Cut lettuces ride up a belt between two side walls. Each wall stops short of the belt's lower end, and from there on a cheek plate stands 3 mm further out. Leaves catch on that step. Please design the piece that carries the wall's smooth face on to the nose.

Measure from the nose roller's axis, along the belt and square to it; the belt rises at 28°.

- **Wall:** its front edge is square to the belt, 190 up the slope. Its flat face reaches 120 above the axis.
- **Belt:** its moving upper face is 33 above the axis, and its edge runs 10 inside the wall's face.
- **Cheek:** stainless, flat behind almost the whole area. Its front edge is vertical, 85 ahead of the axis, down to 45 above it; from there it runs back to 63 ahead at the axis's own height.

Only leaves and heads push on it. Food contact, hosed daily; 50 a year.

The 3 mm step sets the thickness: a flat 3 mm sheet on the cheek comes flush with the wall's face. It is stainless 304, laser-cut, and is welded to the cheek and to the wall's edge.

The rear edge is square and 80 high, to butt against the wall from 40 to 120 above the axis. The lower edge stays 7 mm above the belt's upper face, so a belt that wanders sideways does not rub on it. The front edge leans in the blank, from 50 ahead of the axis at the bottom to 15 ahead at the top. On the sloping belt that brings it within 5° of upright, about 5 to 20 mm behind the cheek's own edge. The two front corners are rounded 5 mm where leaves first meet them. That alone does not take away the step: left square, the front edge stands 3 mm proud of the cheek and faces the leaves, and the wall's own edge stays bare in the 7 mm between the belt's face and this piece. So the whole front edge is welded to the cheek, and the front edge and its bead are ground to a smooth slope, 3 high and about 10 long. About 3 of that length lies in the bead, for which the cheek has room, and 7 in the sheet. The wall's bare edge is welded to the cheek too, down to the belt's face, and its bead is ground to a slope. The seam where this piece butts against the wall has the cheek behind it and is welded from the leaves' side, so its bead is ground flush. With no folds, and with all grinding done after welding, one blank fits both sides.

CAD program (build123d, mm):

```python
"""Wall nose. Carries the wall's face on along the cheek, down to the belt's nose."""

from build123d import *

BELT_T = 3
NOSE_R = 30
WALL_T = 3
WALL_FROM = 190
WALL_FOLD = 120


def pierced(face, holes=(), slots=(), windows=()):
    """A face less holes (x, y, d), slots (x, y, length, d, angle) and windows (sketches)."""
    with BuildSketch() as sketch:
        add(face)
        for x, y, d in holes:
            with Locations((x, y)):
                Circle(d / 2, mode=Mode.SUBTRACT)
        for x, y, length, d, angle in slots:
            with Locations((x, y)):
                SlotCenterToCenter(length, d, rotation=angle, mode=Mode.SUBTRACT)
        for window in windows:
            add(window, mode=Mode.SUBTRACT)
    return sketch.sketch


def outline(corners, holes=(), slots=(), windows=()):
    """A polygon through corners (x, y) or (x, y, radius)."""
    with BuildSketch() as sketch:
        Polygon(*[c[:2] for c in corners], align=None)
        for c in corners:
            if len(c) > 2:
                fillet(sketch.vertices().sort_by_distance((*c[:2], 0))[0], c[2])
    return pierced(sketch.sketch, holes, slots, windows)


def raise_(sketch, height, plane=Plane.XY, mode=Mode.ADD):
    """Extrudes a sketch from a plane, in the part that is being built."""
    extrude(plane * sketch, amount=height, dir=plane.z_dir, mode=mode)


def plate(sketch, t):
    with BuildPart() as part:
        raise_(sketch, t)
    return part.part


low = NOSE_R + BELT_T + 7

# Welded from the leaves' side: the front edge, the seam with the wall, and the wall's bare edge from there down to the belt's face.
# Then ground on that side: the front edge to a slope 3 high and about 10 long, the seam flush, the bead on the wall's bare edge to a slope.

result = plate(outline([(-50, low, 5), (WALL_FROM, low), (WALL_FROM, WALL_FOLD), (-15, WALL_FOLD, 5)]), WALL_T)
```
